In a small walking robot, a motor's shaft carries a pinion between two gears. This piece enters through the frame opposite the motor, steadies the shaft's free end and keeps the pinion from sliding off. Distances run inward from its seat on the frame's outer face, along the motor's axis.

- Frame hole: 6 mm diameter, 5.98 mm once the frame is anodised, 4.6 mm long. The flat round it is 10.4 mm high.
- Motor shaft: 2.98 mm diameter, ends at 4.8 mm.
- Pinion's face: at 6.3 mm. It may float but mustn't be clamped.
- An M2 screw crosses the axis at 2.5 mm and holds the piece. The buyer can't see whether the holes line up.
- Crank pins sweep past outside the frame, 1.85 mm from the seat.
- Side load: 18 N at stall, if one gear carries everything.
- 1,500 a year, fitted by hand.

It is a headed pin with a bearing in its end, so it is turned from stainless 303 bar and cross-drilled.

The body is 5.97 mm in diameter for a push fit by hand. That leaves 0.01 mm in the anodised hole, so it may be turned slightly smaller but not larger. At 6.1 mm long it stops 0.2 mm short of the pinion, which can float but not leave its shaft. A bore of 3.1 mm, 1.8 mm deep, takes in 1.3 mm of the motor's shaft and leaves 0.5 mm beyond its end.

The head is 9.8 mm across and stops the piece at its seat. It is only 1.2 mm thick, because the crank pins pass 1.85 mm out; 0.65 mm remains.

The cross hole is 2.2 mm, opened to 3.2 mm at both mouths. A screw that meets it slightly out of line turns the piece true by its tip. Between this hole and the bore 0.7 mm of metal is left.

The part in build123d (millimetres):

```python
"""Locating shaft."""

from build123d import *

WHEEL_X = -17.2
PINION_FACE = 3
SLIP = 0.03  # on diameter, off the shaft of a fit that is pushed together by hand
FLOAT = 0.2
LEAD_IN = 0.3
CLEAR = {1.6: 1.8, 2: 2.2, 2.5: 2.9, 3: 3.4}
FRAME_LEFT = -25.5
RECESS = 0.5
LOCATOR_D, LOCATOR_HEAD_D, LOCATOR_HEAD_T, LOCATOR_SCREW_X = 6, 9.8, 1.2, -22.5
LOCATOR_BORE, LOCATOR_BORE_DEPTH = 3.1, 1.8  # steadies the motor's shaft
LOCATOR_FUNNEL_D = 3.2  # at the cross hole's mouths, 2.6 round the curve: the screw's tip turns the shaft into line from about 10 degrees off
LOCATOR_X = FRAME_LEFT + RECESS
LOCATOR_L = WHEEL_X - PINION_FACE / 2 - FLOAT - LOCATOR_X
ON_BASE = (Align.CENTER, Align.CENTER, Align.MIN)
HANGING = (Align.CENTER, Align.CENTER, Align.MAX)


def level_faces(part, z):
    return part.faces().filter_by(Plane.XY).filter_by(lambda f: abs(f.center().Z - z) < 1e-4)


def rims(part, z):
    """The edges round the level faces at a height."""
    return [e for f in level_faces(part, z) for e in f.outer_wire().edges()]


with BuildPart() as shaft:
    Cylinder(LOCATOR_HEAD_D / 2, LOCATOR_HEAD_T, align=HANGING)
    Cylinder((LOCATOR_D - SLIP) / 2, LOCATOR_L, align=ON_BASE)
    chamfer(rims(shaft, -LOCATOR_HEAD_T) + rims(shaft, LOCATOR_L), LEAD_IN)
    with Locations((0, 0, LOCATOR_L)):
        CounterSinkHole(LOCATOR_BORE / 2, LOCATOR_BORE / 2 + LEAD_IN, LOCATOR_BORE_DEPTH, 90)
    with Locations(*[Plane((0, side * (LOCATOR_D - SLIP) / 2, LOCATOR_SCREW_X - LOCATOR_X), z_dir=(0, side, 0)) for side in (-1, 1)]):
        CounterSinkHole(CLEAR[2] / 2, LOCATOR_FUNNEL_D / 2, LOCATOR_D, 90)

result = shaft.part
```
